A thumb or a pump's pusher drives a syringe plunger through this part, and fingertips pull on its rim to draw. It closes the rear of a hollow aluminium stem, 34.8 mm outside, with a 30 mm socket 13 mm deep that steps down to a 29 mm bore. Push reaches 700 N and pull about 120 N. The barrel's flange stays 12 mm ahead of the stem's end with the plunger home. Air inside the stem must reach the outside. When the syringe lies on a bench its axis is 22.5 mm up, and this part mustn't lift it. It is handled in laboratories where solvents are used; 2,000 are made a year.

Push is the heavy load, so it goes straight from a flat shoulder into the stem's end face. The plug only centres the part and holds it against pull. It is 29.9 mm across, which leaves 0.05 mm a side for epoxy, and 12 mm long, so the shoulder seats before the plug reaches the socket's step. 120 N over about 1,040 mm² of glue is only 0.12 MPa.

The head is 44 mm across and 8 mm thick. It overhangs the stem by 4.6 mm for the fingertips and stays 0.5 mm clear of the bench. Both rims are rounded to 1 mm for the hand.

A 2.5 mm hole runs right through as the vent. The part is turned and drilled from aluminium 6061-T6 bar and anodised black, with the plug masked for the glue.

The model, in OpenSCAD:

```openscad
// Thumb button.

$fn = 96;

RAMP = 0.6;
SOCKET_D = 30;
SOCKET_L = 13;
VENT_D = 2.5;
BUTTON_D = 44;
BUTTON_L = 8;
BUTTON_R = 1;
PLUG_D = SOCKET_D - 0.1;  // epoxied into the stem
PLUG_L = SOCKET_L - 1;

// Points of an arc about c, from angle a0 to a1
function arc(c, r, a0, a1, n = $fn / 4) =
    [for (i = [0 : n]) let (a = a0 + (a1 - a0) * i / n) c + r * [cos(a), sin(a)]];

// Half section: radius along x, button axis along y
module section() {
    polygon(concat(
        [
            [VENT_D / 2, -PLUG_L],
            [PLUG_D / 2 - RAMP, -PLUG_L],
            [PLUG_D / 2, -PLUG_L + RAMP],
            [PLUG_D / 2, 0]
        ],
        arc([BUTTON_D / 2 - BUTTON_R, BUTTON_R], BUTTON_R, -90, 0),
        arc([BUTTON_D / 2 - BUTTON_R, BUTTON_L - BUTTON_R], BUTTON_R, 0, 90),
        [[VENT_D / 2, BUTTON_L]]
    ));
}

module button() {
    rotate([0, 90, 0])
        rotate_extrude()
            section();
}

button();
```
